- Brings 200 V three-phase power and earth through a servo motor's rear bracket.
- Datum: centre of the contact row; x rearward, y across, z outward from a plane 11.8 mm off the shaft axis.
- Plug: six ways at y ±1, ±3, ±5. It needs a pocket 4.4 × 13.2 mm with its floor at z 2.7, end keys 0.9 and 1.25 mm wide, and a 1.4 mm block to z 5.7 beside the first four ways.
- Contacts: brass strips, 0.6 × 0.4 mm at the plug; from y 5 down they are earth, W, V, U and two spare. The earth strip leaves through the underside, to an M2 screw in the bracket at x 0, y 11.6, z −4.3.
- Bracket: slot from x −5 to 4, entered from the rear, 14.8 mm wide in front, flaring 2° a side; side grooves 1 mm deep, up to z 4.7 in front. Outside face at z 8.2; a gasket crosses the rear.
- Frame: ends at x −5, bore 36 mm. M2 screw tips reach z 3.7 at x −6.5, y ±6.
- Receptacles: 1.4 mm across, y 0 and ±3.4, z 1.7, x −8.5 to −5.5; resin up to x −7.7.
- IP65, 100 °C; 100,000 yearly.

Six contacts must be held, insulated and sealed in one small block, so PBT-GF30 V0 is moulded round them. The grade is flame retardant and stiff in thin walls, here about 0.8 mm at the pocket's ends.

The body flares 2° a side like its slot, and 1 mm rails stop it from lifting out. It comes to rest on the frame's end, which backs the rear face against the gasket.

A nose reaches on under the frame, to 0.1 mm from the resin. Three 1.8 mm bores shroud the receptacles there. Two cups with floors at z 3.6 take the screw tips. With the resin in front of them and sealant round the nose, they close the screw holes toward the motor. The tips clear by only 0.1 mm.

Between contacts the bare floor would give 1.4 mm of creepage. Pedestals 0.3 mm high lengthen it to 1.4 + 2 × 0.3 = 2.0 mm straight across. Beside the first four ways the block's wall, 0.6 mm from the contacts, bridges the grooves between the pedestals, and the path along it is only 2 × √(0.6² + 0.55²) + 0.3 = 1.93 mm. Either gain counts only while the sealed plug keeps these narrow grooves clean and dry. The unequal keys and the blocks admit the plug one way only.

CAD program (CadQuery, mm):

```python
"""Power socket."""

from math import atan2, degrees, dist, radians, tan
import cadquery as cq

SIDE = 40
BRACKET_Z = 41.5
GASKET_Z = 50.5
PLUG_HOLE_X, PLUG_HOLE_Z = 6, 40  # M2, for the power plug, whose screws may enter 4.5 deep
BORE_D = 36
MOULD_DRAFT = 0.6
MOULD_PLAY = 0.1
STACK_END = 33.6
INSULATOR_H = 3.6
RING_BOARD_T = 0.8
RECEPTACLE_Y = 13.5
RECEPTACLE_PITCH = 3.4
RECEPTACLE_L = 3
POTTING_Z = (5.5, 38.8)
PIN_PITCH = 2
PIN_POINT = 0.15
BLADE_W, BLADE_T, BLADE_TOP, EARTH_TOP = 0.6, 0.4, 6.2, 7.2
BLADE_R, BLADE_FOOT, JOG_X, BLADE_TIP_Z = 0.4, (1.2, 1), (-1.2, -4.4), 39
POWER_Z, POCKET_L, POCKET_W, POCKET_FLOOR, PEDESTAL_SIZE = 46.5, 13.2, 4.4, 2.7, (2.8, 1.7, 0.3)
END_KEY_W, END_KEY_H = (0.9, 1.25), 0.3  # at the earth's end, and at the other
BLOCKS, BLOCK_L, BLOCK_TOP, BLOCK_GROOVE = 4, 1.4, 5.7, 0.5
POWER_W, POWER_TAPER = 14.6, 2  # 0.8 of wall at the pocket's ends
POWER_Y, RAIL_W, RAIL_H = 11.8, 1, 4.6
NOSE_W, NOSE_FLOOR, NOSE_WALL, CUP_W, SHROUD_D = 16.2, 3.6, 0.8, 2.4, 1.8
EARTH_AT = (11.6, 7.5)
EARTH_ROOT = (5.3, 1)
EARTH_W = 1.6
RING_BOARD_Z = STACK_END + INSULATOR_H
RECEPTACLE_Z = RING_BOARD_Z + RING_BOARD_T
RECEPTACLE_AT = [(k * RECEPTACLE_PITCH, RECEPTACLE_Y) for k in (1, 0, -1)]  # W, V, U
POWER_PIN_Y = [(2.5 - k) * PIN_PITCH for k in range(6)]  # earth, W, V, U, two spare
BLADE_RUN = RECEPTACLE_Y - POWER_Y - BLADE_T / 2
NOSE_X, SHROUD_L = POTTING_Z[1] + MOULD_PLAY - POWER_Z, RECEPTACLE_Z + RECEPTACLE_L + MOULD_PLAY - POTTING_Z[1]
EARTH_EYE = (EARTH_AT[0], EARTH_AT[1] - POWER_Y)
UP = (True, True, False)


def blade(y, foot, top):
    """The pointed end of a contact, on which the plug's fork slides."""
    w, neck = BLADE_W / 2, top - 3 * PIN_POINT
    corners = [(y - w, foot), (y - w, neck), (y - w + PIN_POINT, top), (y + w - PIN_POINT, top), (y + w, neck), (y + w, foot)]
    return cq.Workplane("YZ").polyline(corners).close().extrude(BLADE_T / 2, both=True)


def phase_pin_run(k):
    """The corners of a phase pin where it runs forward, and fans out to its receptacle: one side from the blade, and the other back."""
    start, end, tip, w = POWER_PIN_Y[k + 1], RECEPTACLE_AT[k][0], BLADE_TIP_Z - POWER_Z, BLADE_W / 2
    middle = [(JOG_X[0], start, w), (JOG_X[1], end, w), (tip + 3 * PIN_POINT, end, w), (tip, end, w - PIN_POINT)]
    return [(x, y + side * half) for side in (1, -1) for x, y, half in middle[::side]]


def phase_pin(k):
    """One strip from the plug's pocket to the connection board, bent inside the socket's floor."""
    y, t, knee = POWER_PIN_Y[k + 1], BLADE_T, BLADE_RUN + BLADE_T + 2 * BLADE_R
    bend_x, bend_z = -t / 2 - BLADE_R, BLADE_RUN + t + BLADE_R
    run = cq.Workplane("XY", origin=(0, 0, BLADE_RUN)).polyline(phase_pin_run(k)).close().extrude(t)
    bend = (
        cq.Workplane("XZ", origin=(0, y, 0))
        .moveTo(JOG_X[0], BLADE_RUN)
        .lineTo(bend_x, BLADE_RUN)
        .tangentArcPoint((t / 2, bend_z), relative=False)
        .lineTo(t / 2, knee)
        .lineTo(-t / 2, knee)
        .lineTo(-t / 2, bend_z)
        .tangentArcPoint((bend_x, BLADE_RUN + t), relative=False)
        .lineTo(JOG_X[0], BLADE_RUN + t)
        .close()
        .extrude(BLADE_W / 2, both=True)
    )
    return run.union(bend).union(blade(y, knee, BLADE_TOP))


def make_spare_pin(y):
    """For a brake, which this motor has not; its foot anchors it in the floor."""
    foot = cq.Workplane("XY", origin=(0, y, BLADE_RUN)).box(BLADE_T, *BLADE_FOOT).edges("|X").fillet(0.2)
    return blade(y, BLADE_RUN, BLADE_TOP).union(foot)


def make_earth_pin():
    """Blade and the strip to its screw tag in one piece. It stands higher than the others, and so mates first."""
    dy, dz = EARTH_EYE[0] - EARTH_ROOT[0], EARTH_EYE[1] - EARTH_ROOT[1]
    strip = (
        cq.Workplane("YZ")
        .center(EARTH_ROOT[0] + dy / 2, EARTH_ROOT[1] + dz / 2)
        .slot2D(dist(EARTH_ROOT, EARTH_EYE) + EARTH_W, EARTH_W, degrees(atan2(dz, dy)))
        .extrude(BLADE_T / 2, both=True)
    )
    return strip.union(blade(POWER_PIN_Y[0], EARTH_ROOT[1], EARTH_TOP))


def power_contacts():
    return [make_earth_pin(), *map(phase_pin, range(len(RECEPTACLE_AT))), *map(make_spare_pin, POWER_PIN_Y[4:])]


def power_pocket(top):
    """The room for the plug, with walls that lean in by the draft angle."""
    depth = top - POCKET_FLOOR
    lean = depth * tan(radians(MOULD_DRAFT))
    outline = cq.Sketch().rect(POCKET_L, POCKET_W).vertices().fillet(0.4)
    pocket = cq.Workplane("YX", origin=(0, 0, top)).placeSketch(outline).extrude(depth, taper=MOULD_DRAFT)
    for end, width in zip((1, -1), END_KEY_W):
        key = (
            cq.Workplane("XY", origin=(0, end * POCKET_L / 2, POCKET_FLOOR))
            .rect(width + 2 * lean, 2 * (END_KEY_H + lean))
            .extrude(depth, taper=MOULD_DRAFT)
        )
        pocket = pocket.cut(key)
    return pocket


def power_housing():
    """The power socket without the rooms of its contacts. It stops on the frame's end, and so backs the cover's gasket."""
    front, rear, top = BRACKET_Z - POWER_Z, GASKET_Z - POWER_Z, SIDE / 2 - POWER_Y
    grow, lean = (GASKET_Z - BRACKET_Z) * tan(radians(POWER_TAPER)), top * tan(radians(MOULD_DRAFT))
    body, rails = [
        cq.Workplane("XY")
        .polyline([(front, -w), (rear, -w - grow), (rear, w + grow), (front, w)])
        .close()
        .extrude(height, taper=MOULD_DRAFT)
        for w, height in ((POWER_W / 2, top), (POWER_W / 2 + RAIL_W, RAIL_H))
    ]

    # the nose reaches under the frame's wall, and shrouds the receptacles
    nose_l = front + lean - NOSE_X
    bore = cq.Workplane("YZ", origin=(NOSE_X, 0, -POWER_Y)).circle(BORE_D / 2 - MOULD_PLAY).extrude(nose_l)
    nose = (
        cq.Workplane("YZ", origin=(NOSE_X, 0, 0))
        .polyline([(-NOSE_W / 2, 0), (NOSE_W / 2, 0), (NOSE_W / 2 - lean, top), (lean - NOSE_W / 2, top)])
        .close()
        .extrude(nose_l)
        .intersect(bore)
    )
    socket = (
        body.union(rails)
        .union(nose)
        .faces("<X")
        .workplane(origin=(NOSE_X, 0, RECEPTACLE_Y - POWER_Y))
        .pushPoints([(y, 0) for y, _ in RECEPTACLE_AT])
        .cskHole(SHROUD_D, SHROUD_D + 0.3, 90, SHROUD_L)
    )

    # a cup takes the tip of each plug screw and closes its hole; between the two the nose is cored out
    for y, width in ((-PLUG_HOLE_X, CUP_W), (PLUG_HOLE_X, CUP_W), (0, 2 * (PLUG_HOLE_X - NOSE_WALL) - CUP_W)):
        cup = cq.Workplane("XY", origin=(PLUG_HOLE_Z - CUP_W / 2 - POWER_Z, y, NOSE_FLOOR)).box(2 * CUP_W, width, top, centered=UP)
        socket = socket.cut(cup)

    # two unequal end keys and a block beside earth, W, V and U let the plug in one way only
    wall, edge, last = -POCKET_W / 2 - lean, BLOCK_L - POCKET_W / 2, POWER_PIN_Y[BLOCKS - 1] - PEDESTAL_SIZE[1] / 2
    block = (
        cq.Workplane("XY", origin=(0, 0, POCKET_FLOOR))
        .polyline([(wall, last), (edge, last), (edge, POCKET_L / 2 + lean), (wall, POCKET_L / 2 + lean)])
        .close()
        .extrude(BLOCK_TOP - POCKET_FLOOR, taper=MOULD_DRAFT)
    )
    grooves = (
        cq.Workplane("XY", origin=(0, 0, BLOCK_TOP - BLOCK_GROOVE))
        .pushPoints([(edge - BLOCK_L / 2 + lean, y - PIN_PITCH / 2) for y in POWER_PIN_Y[:BLOCKS - 1]])
        .box(BLOCK_L, PIN_PITCH - PEDESTAL_SIZE[1], BLOCK_GROOVE, centered=UP)
    )
    pedestals = (
        cq.Workplane("XY", origin=(0, 0, POCKET_FLOOR))
        .pushPoints([(0, y) for y in POWER_PIN_Y])
        .box(*PEDESTAL_SIZE, centered=UP)  # a pedestal lengthens the creepage path from 1.4 to 1.9 mm or more
    )
    return socket.cut(power_pocket(top)).union(block).cut(grooves).union(pedestals)


socket = power_housing()
for contact in power_contacts():
    socket = socket.cut(contact)

result = socket
```
